Encoders in a robot arm keep their position from a lithium battery, which must be changed without touching the main connectors. This part closes the upper opening at the rear of the cast base and carries battery and circuit board on its inner side. Heights are from the foot's underside, widths from the centre line. The casting has M5 threads at ±98.5 mm, 98 and 143 mm up; its face narrows to 211.6 mm at 152 mm up and ends at 156. Another plate reaches up to 88. The board's four M3 standoffs stand at −65 and −5 mm, 101.5 and 131.5 up, with 4 mm studs. The battery's two M3 screws are at 16 and 80 mm, 116.5 up, and reach 4 mm into this part. 1,500 a year; spatter and dust outside.

A flat plate does the whole job: it shuts the opening and comes away with battery and board on it. Mild steel S235, 4 mm thick, lets the M3 threads be cut straight into the plate. The studs and screws engage 4 mm, eight turns at 0.5 mm pitch, so no nuts can drop into the base.

The outline is laser cut, 211 by 63 mm, from 89 to 152 mm up. That leaves 1 mm to the plate below and keeps the edges on the casting's face. Four 5.5 mm clearance holes match the M5 threads. The six M3 holes are drilled and tapped in a jig. The corners are rounded by 6 mm, and the plate is painted against rust.

The part in FreeCAD (millimetres):

```python
"""Battery plate."""

import FreeCAD as App
import Part
from FreeCAD import Vector


def grid(us, vs):
    return tuple((u, v) for u in us for v in vs)


CLEAR = {3: 3.4, 4: 4.5, 5: 5.5, 6: 6.6, 8: 9, 10: 11, 12: 13.5, 16: 18}  # ISO 273
BOX_X = -288
PLATE_T = 4
BOARD_AT = (-35, 116.5)
BOARD_SPOTS = grid((-30, 30), (-15, 15))
BATTERY_AT = (48, 116.5)
BATTERY_PLATE = (-105.5, 105.5, 89, 152, 6)  # the battery comes out with the upper plate
BATTERY_PLATE_HOLES = grid((-98.5, 98.5), (98, 143))
BOARD_HOLES = tuple((BOARD_AT[0] + a, BOARD_AT[1] + b) for a, b in BOARD_SPOTS)
BATTERY_HOLES = grid((BATTERY_AT[0] - 32, BATTERY_AT[0] + 32), BATTERY_AT[1:])


def slab(start, end, u0, u1, v0, v1, r):
    """A plate across X with rounded corners."""
    box = Part.makeBox(abs(end - start), u1 - u0, v1 - v0, Vector(min(start, end), u0, v0))
    corners = [e for e in box.Edges if e.BoundBox.YLength < 0.01 and e.BoundBox.ZLength < 0.01]
    return box.makeFillet(r, corners)


def holes(spots, d):
    """Cutters through the plate, 1 mm longer at each face."""
    return [Part.makeCylinder(d / 2, PLATE_T + 2, Vector(BOX_X - PLATE_T - 1, y, z), Vector(1, 0, 0))
            for y, z in spots]


plate = slab(BOX_X, BOX_X - PLATE_T, *BATTERY_PLATE)
plate = plate.cut(holes(BATTERY_PLATE_HOLES, CLEAR[5])
                  + holes(BOARD_HOLES, 3)  # tap through
                  + holes(BATTERY_HOLES, 3))  # tap through

result = plate
Part.show(result)
```
